- Job: one of four uprights that carry the solar roof of a field robot above its deck.
- Datum: the top face of the foot it stands on. An M5 screw comes up through the foot on the post's axis and reaches 14 mm above that face.
- Above: the flat underside of a roof bar, 20 mm wide, 362 mm up.
- Angle brackets, 20 mm wide, lean against the post and each need an M5 fixing on its centreline: on the inner face at 20 and 213 mm, on the front and rear faces at 342 mm.
- Load: a quarter of a 15 kg roof. On a trailer, 1 g sideways gives about 40 N at the top.
- Outdoors, in rain and dust.
- 100 a year.

Four bracket fixings on three faces suggest a bar with a slot in every face: nuts go wherever a bracket needs them, with no cross-drilling. I take anodised 20 x 20 slotted profile in 6063-T6, as wide as the brackets and the roof bar.

Treated as a free cantilever, the post sees 40 × 362 = 14.5 N m. The section modulus is about 750 mm³, so the stress is 19 MPa. A larger profile would only add weight high up.

It is sawn to 362 mm, the full distance between foot and roof bar, so the roof's weight goes straight down through the end faces. The lower end is tapped M5 in the profile's own 4.2 mm bore, 20 mm deep for the screw's 14 mm. The upper end stays plain, because the brackets hold the roof bar there.

CAD program (FreeCAD, mm):

```python
"""Post."""

import FreeCAD as App
import Part
from FreeCAD import Vector

Z = Vector(0, 0, 1)

SMALL = 20  # slotted profile, slot 5
GROOVE = (5.2, 1.8, 11.2, 3.3, 5.2, 6.3, 4.2, 1.5)
THREAD = 5
END_THREAD = 20
POST_TOP = 388
SHOE = (123, 32, 26)
POST_L = POST_TOP - SHOE[2]


def profile_corners(size):
    opening, lip, room, upright, floor, deep, _, _ = GROOVE
    h = size / 2
    side = [(h, -opening / 2), (h - lip, -opening / 2), (h - lip, -room / 2), (h - upright, -room / 2), (h - deep, -floor / 2)]
    side = [*side, *[(a, -b) for a, b in side[::-1]], (h, h)]
    return [App.Rotation(Z, a).multVec(Vector(x, y, 0)) for a in (0, 90, 180, 270) for x, y in side]


def make_post():
    corners = profile_corners(SMALL)
    section = Part.Face(Part.makePolygon(corners + corners[:1]))
    bar = section.extrude(Z * POST_L)

    # rounded outer corners
    h = SMALL / 2
    edges = [
        e for e in bar.Edges
        if abs(abs(e.CenterOfMass.x) - h) < 1e-4 and abs(abs(e.CenterOfMass.y) - h) < 1e-4
    ]
    bar = bar.makeFillet(GROOVE[7], edges)

    # the core bore is also the tap drill of the end thread
    bar = bar.cut(Part.makeCylinder(GROOVE[6] / 2, POST_L))
    return bar.cut(Part.makeCylinder(THREAD / 2, END_THREAD))


result = make_post()
Part.show(result)
```
